A snap-on plastic cap closes the top of a robot's column, and the joint under it has to keep out splashed coolant (IP54).

The column is a round tube, 166 mm outside and 160 mm inside, cut off by a plane that slopes 17.7°. The cap's underside is parallel to that cut and stops 1.35 mm above it, held by four hooks that run down just inside the tube. The hooks are light, so the seal must not push hard. Nothing may stand out beyond the tube or foul the hooks.

The cap comes off for service a few times in the arm's life. Yearly need: 300.

A round tube cut at a slope has an oval rim, so a round gasket would miss it. I stretch the ring by 1 / cos 17.7° = 1.05 along the slope: 174.3 × 166 mm outside and 168 × 160 mm inside. It then covers the rim exactly and stays clear of the hooks.

The gasket is 2 mm thick in a gap of 1.35 mm, so it is squeezed by 0.65 mm, about a third. Soft foam takes that with little force, where solid rubber would strain the hooks. It must be closed-cell nitrile foam: an open-cell one, squeezed by only a third, soaks up coolant and lets it through. It also makes up for small errors of the moulded cap.

Laid flat, it is a plain ring, so a steel-rule die cuts it from sheet. It needs no glue; the cap traps it.

CAD program (build123d, mm):

```python
"""Column gasket."""

import math
from dataclasses import dataclass
from build123d import *

@dataclass(frozen=True)
class Shell:
    """A T-shaped housing with its cap: z along the barrel from the seam, x along the branch."""

    d: float
    length: float
    wall: float
    branch_d: float
    branch_l: float
    cap_low: float  # the cap's height over the branch
    cap_high: float  # and on the far side,
    cap_round: float  # where its round is so wide


COLUMN = Shell(d=166, length=166.5, wall=5, branch_d=132, branch_l=104, cap_low=13, cap_high=66, cap_round=58)
RIM = 3  # wall at a cap's mouth, a bored barrel and a tube's socket
GASKET_T = 2


def rim_slope(shell):
    return math.degrees(math.atan2(shell.cap_high - shell.cap_low, shell.d))


shell = COLUMN

stretch = 1 / math.cos(math.radians(rim_slope(shell)))
with BuildPart() as gasket:
    with BuildSketch():
        Ellipse(shell.d / 2 * stretch, shell.d / 2)
        Ellipse((shell.d / 2 - RIM) * stretch, shell.d / 2 - RIM, mode=Mode.SUBTRACT)
    extrude(amount=GASKET_T)

result = gasket.part
```
